- Closes one side of a toy's greased gearbox and carries the wheel's axle. 200,000 a year.
- Datum: wheel axis; x toward the motors, z outward, mm.
- Frame: joint at z = 10, rim through (−11.5, ±8), (2, ±20), (21, ±23), (31, ±22), (44.2, ±15.5), these corners rounded to radius 5. Screws 2.3 at (−14.2, 0), (37.5, 21.8); holes 2.04, 4.5 deep, at (8, −17.3), (37.5, −21.8).
- Gear pins 1.5 at (23.7, 13.4), (16.7, 6.1), (6.5, 8.9), ending at z = 17.25, 20.45, 23.65; gears end 2.55 lower.
- Axle: 4 across, 71 rpm; collar 6 across ends at z = 26, clutch 8.5 across below it. Inner bearing z = 3; wheel hub from z = 31.
- Motor: back z = 21, boss 10 × 2 at (30, −8.4), tags ±7.5 in x.
- Chassis: hole 7.2 on the axis, inner face z = 27.9; socket 3.6 at (20, 0) from z = 22.9. Circuit board underside x = 49, needing rests.
- Loads: 90 N outward on the collar; 25 N radial at z = 34.6.

At 71 rpm in grease the axle can run in the moulding itself, so cover and bearing are one piece of injection moulded ABS, with 1.3 mm walls.

The bearing bore is 4.15 mm, and 4.3 mm long. The radial load gives 25 × 31.6 / 25.4 = 31 N there, or 2 MPa on the 3.8 mm past its lead-in. The collar bears on the bore's inner face, with 0.2 mm of float. After the lead-in 8.7 mm² remain, so 90 N makes 10 MPa.

Three pins must enter blind. Two 2 mm dowels, 4 mm long, therefore engage before them; the pins enter only 2.35 mm, into seats with lead-ins. The seat at (6.5, 8.9) stands 2.35 mm out of the cover, and as drawn it widens outward at 0.6°: an undercut of 0.025 mm a side. Before the mould is cut, this outer part must taper the other way, from 3.45 mm at the cover to 3.4 mm at its end.

A pocket 9.9 mm across leaves 0.7 mm round the clutch. Its outside ends 0.4 mm from the chassis, which backs it under a hard pull. The bearing's boss and a 3.4 mm peg place the gearbox in the chassis. The motor's end boss sits in a round opening, slotted for its tags, and two ribs support the circuit board.

The model, in CadQuery:

```python
"""Gearbox cover."""

import math
import cadquery as cq

WALL, THIN, RIB, DRAFT = 1.6, 1.3, 1.1, 0.6
CLEAR = 2.5
BOSS = 4.8
PLAY = 0.3  # round whatever lies in a slot or pocket
LEAD = 0.5
WHEEL_IN = 31
MODULE = 0.5
CENTRE_PLAY = 0.05
STAGES = [(8, 24), (10, 30), (10, 32), (10, 34)]
MOTOR_AT = (30, 8.4)
MOTOR_Z = 4
MOTOR = (20, 15, 25)
MOTOR_TAIL = (10, 2)
MIDDLE_GEAR = (16.7, 6.1)
GEAR_Z = 7.8
GEAR_STEP = 3.2
GEAR_L = 6.9
GEAR_FLOAT = 0.2
GEAR_PIN = (1.5, 12)
GEAR_RUN = 0.15
GEAR_POST = 3.4
AXLE_D = 4
SHOULDER = 25
COLLAR_T = 1
THRUST = SHOULDER + COLLAR_T + GEAR_FLOAT
AXLE_BOSS = 7
DOG_D = 8.5
DOG_ROOM = 0.7  # round the dog, whose rim bears the scar of its gate
DOG_POCKET = DOG_D + 2 * DOG_ROOM
CASE = [(-11.5, 8), (2, 20), (21, 23), (31, 22), (44.2, 15.5)]
CASE_SCREWS, CASE_JOINT, CASE_PEG, CASE_PEG_D = [(-14.2, 0), (37.5, 21.8)], 10, (20, 0), 3.5
CASE_DOWELS, DOWEL = [(8, -17.3), (37.5, -21.8)], (2, 4)  # they meet the frame before the cover reaches the gear pins
CASE_IN = MOTOR[2] - MOTOR_Z + PLAY
CASE_OUT = CASE_IN + THIN
MAIN_AT = (49, -1.5)
MAIN_REST = 11


def turned(origin, angle, point):
    """A point of a sketch that lies at origin, turned by angle."""
    c, s = math.cos(math.radians(angle)), math.sin(math.radians(angle))
    return origin[0] + point[0] * c - point[1] * s, origin[1] + point[0] * s + point[1] * c


def slope(height, angle=DRAFT):
    return abs(height) * math.tan(math.radians(angle))


def post(places, d, z0, z1, draft=DRAFT):
    """Bosses or tapered holes: d across at z0, widening toward z1."""
    cone = cq.Solid.makeCone(
        d / 2, d / 2 + slope(z1 - z0, draft), abs(z1 - z0),
        cq.Vector(0, 0, 0), cq.Vector(0, 0, z1 - z0),
    )
    return cq.Workplane(origin=(0, 0, z0)).pushPoints(places).eachpoint(lambda loc: cone.moved(loc), True)


def hole(places, d, z0, z1):
    return cq.Workplane(origin=(0, 0, z0)).pushPoints(places).circle(d / 2).extrude(z1 - z0)


def mouth(places, d, z, into, lead=LEAD):
    """The lead-in of holes that open at z, and run up (into = 1) or down."""
    return post(places, d, z + into * lead, z, 40)


def peg(places, d, tip, root, lead=LEAD, draft=DRAFT):
    """Pegs with a chamfered tip."""
    neck = tip + math.copysign(lead, root - tip)
    profile = [
        (0, tip),
        (d / 2 - slope(lead, 40), tip),
        (d / 2, neck),
        (d / 2 + slope(root - neck, draft), root),
        (0, root),
    ]
    pin = cq.Workplane("XZ").polyline(profile).close().revolve(360, (0, 0, 0), (0, 1, 0)).val()
    return cq.Workplane("XY").pushPoints(places).eachpoint(lambda loc: pin.moved(loc), True)


def rib(at, size, z0, z1, draft=DRAFT):
    """A rib or pocket: size at z0, widening toward z1."""
    grow = 2 * slope(z1 - z0, draft)
    return (
        cq.Workplane(origin=(*at, z0))
        .rect(*size)
        .workplane(offset=z1 - z0)
        .rect(size[0] + grow, size[1] + grow)
        .loft(ruled=True)
    )


def oblong(at, size, z0, z1, turn=0, draft=DRAFT):
    """The same with round ends."""
    down = z1 < z0
    grow = 2 * slope(z1 - z0, draft) if down else 0
    return (
        cq.Workplane(origin=(*at, min(z0, z1)))
        .slot2D(size[0] + grow, size[1] + grow, turn)
        .extrude(abs(z1 - z0), taper=draft if down else -draft)
    )


def rounded(points, radius, z=0, grow=0):
    """A polygon with round corners, as a wire at height z."""
    outline = cq.Wire.makePolygon([cq.Vector(x, y, z) for x, y in points], close=True)
    outline = outline.fillet2D(radius, outline.Vertices())
    wires = outline.offset2D(grow) if grow else [outline]
    return cq.Workplane(origin=(0, 0, z)).newObject(wires).toPending()


def gear_centres():
    """Motor, three stepped gears and axle."""
    gaps = [MODULE * sum(stage) / 2 + CENTRE_PLAY for stage in STAGES]

    def between(a, b, to_a, to_b):
        span = math.dist(a, b)
        along = (to_a ** 2 - to_b ** 2 + span ** 2) / (2 * span)
        return turned(a, bearing(a, b), (along, math.sqrt(to_a ** 2 - along ** 2)))
    return [MOTOR_AT, between(MIDDLE_GEAR, MOTOR_AT, gaps[1], gaps[0]), MIDDLE_GEAR, between((0, 0), MIDDLE_GEAR, gaps[3], gaps[2]), (0, 0)]


def bearing(a, b):
    return math.degrees(math.atan2(b[1] - a[1], b[0] - a[0]))


def case_outline(z, grow=0):
    return rounded([(x, -y) for x, y in CASE] + CASE[::-1], 5, z, grow)


def case_lugs(places, z0, z1):
    lugs = cq.Workplane()
    for x, y in places:
        way = 180 if x < 0 else math.copysign(64, y)
        lugs = lugs.add(oblong(turned((x, y), way, (-2, 0)), (BOSS + 4, BOSS), z0, z1, turn=way))
    return lugs


def pin_seats():
    """For each stepped gear: its centre, its underside, and the lower end of its pin."""
    return [(at, GEAR_Z + k * GEAR_STEP, GEAR_Z + k * GEAR_STEP - (GEAR_PIN[1] - GEAR_L) / 2) for k, at in enumerate(gear_centres()[1:4])]


def dowel_boss(d, z0, z1):
    """Joined to the wall, for the dowel that has no lug."""
    x, y = CASE_DOWELS[0]
    return oblong((x, y - 0.5), (d + 1, d), z0, z1, turn=90)


tail = (MOTOR_AT[0], -MOTOR_AT[1])
cover = case_outline(CASE_JOINT, -0.1).extrude(CASE_OUT - CASE_JOINT, taper=DRAFT)
cover = cover.union(case_lugs([*CASE_SCREWS, CASE_DOWELS[1]], CASE_JOINT + WALL, CASE_JOINT))
for s in (-1, 1):  # rests for the main board
    cover = cover.union(rib((MAIN_AT[0] - 3.2, s * MAIN_REST), (6, RIB), CASE_IN, CASE_JOINT))
cover = (
    cover
    .cut(case_outline(CASE_JOINT, -THIN - 0.1).extrude(CASE_IN - CASE_JOINT, taper=DRAFT))
    .union(dowel_boss(GEAR_POST, CASE_JOINT, CASE_IN))
    .union(peg(CASE_DOWELS, DOWEL[0], CASE_JOINT - DOWEL[1], CASE_JOINT))
    .union(post([(0, 0)], DOG_POCKET + 2 * THIN, THRUST + THIN, CASE_IN))
    .union(peg([(0, 0)], AXLE_BOSS - 0.1, WHEEL_IN - 0.5, THRUST))
    .cut(post([(0, 0)], DOG_POCKET, THRUST, CASE_IN))
    .cut(hole([(0, 0)], AXLE_D + GEAR_RUN, THRUST, WHEEL_IN))
    .cut(mouth([(0, 0)], AXLE_D + GEAR_RUN, THRUST, 1))
)
for at, under, end in pin_seats():
    cover = (
        cover
        .union(post([at], GEAR_POST, under + GEAR_L + GEAR_FLOAT, max(CASE_OUT, end + GEAR_PIN[1] + THIN)))
        .cut(hole([at], GEAR_PIN[0] + 0.05, under, end + GEAR_PIN[1] + PLAY / 2))
        .cut(mouth([at], GEAR_PIN[0] + 0.05, under + GEAR_L + GEAR_FLOAT, 1, 0.4))
    )
cover = (
    cover
    .union(peg([CASE_PEG], CASE_PEG_D - 0.1, CASE_OUT + 4, CASE_OUT))
    .cut(hole([tail], MOTOR_TAIL[0] + 0.15, CASE_IN, CASE_OUT))
    .cut(mouth([tail], MOTOR_TAIL[0] + 0.15, CASE_IN, 1, 0.4))
    .cut(oblong(tail, (MOTOR[0] - 1, 3.2), CASE_IN, CASE_OUT, draft=0))
    .cut(hole(CASE_SCREWS, CLEAR, CASE_JOINT, CASE_JOINT + WALL))
)

result = cover
```
